A robot arm has six small motor pulleys that are open at one end. Each needs a guide there to stop its belt from running off.

- Pulley: 22.2 mm over the teeth; the belt's back runs at 24.6 mm diameter.
- In the pulley's end face is a socket, 13 mm across and 4.5 deep, concentric with the shaft.
- The motor shaft, 5 or 8 mm thick, may reach through the socket and past the end face.
- The guide is fitted before the pulley goes on its motor, and is never removed.
- Up to 6,000 rpm; the belt leans on it only lightly.
- 9,000 are needed a year.

The guide only has to stand higher than the belt, so it is a disc 26 mm across and 1 mm thick, 0.7 mm above the belt's back all round. A spigot on it fills the socket, and the whole is turned from 6061-T6 bar and anodised.

The spigot measures 13.04 mm, which presses by 0.04 in the 13 mm socket. That holds a light ring without screws or glue. It is 4 mm long in a 4.5 mm socket, so the disc meets the pulley's face before the spigot bottoms. A small taper at its tip starts it straight.

A 9 mm hole clears the 8 mm shaft by 0.5 mm all round, so one ring fits both shaft sizes. It leaves a 2 mm wall in the spigot, enough to keep the press fit stiff.

The model, in FreeCAD:

```python
"""Pulley rim."""

from math import pi

import FreeCAD as App
import Part
from FreeCAD import Vector

BELT_PITCH = 3
PITCH_LINE = 0.38
SMALL_TEETH = 24
RIM_BOSS = 13
RIM_DEPTH = 4


def tip_radius(teeth):
    return teeth * BELT_PITCH / (2 * pi) - PITCH_LINE


def turned(*profile):
    """A profile of points (radius, z) revolved about z."""
    points = [Vector(r, 0, z) for r, z in profile]
    face = Part.Face(Part.makePolygon(points + points[:1]))
    return face.revolve(Vector(0, 0, 0), Vector(0, 0, 1), 360)


boss, rim = RIM_BOSS / 2 + 0.02, round(tip_radius(SMALL_TEETH) + 2)

result = turned((4.5, -RIM_DEPTH), (boss - 0.3, -RIM_DEPTH), (boss, 0.6 - RIM_DEPTH), (boss, 0), (rim, 0), (rim, 1), (4.5, 1))
Part.show(result)
```
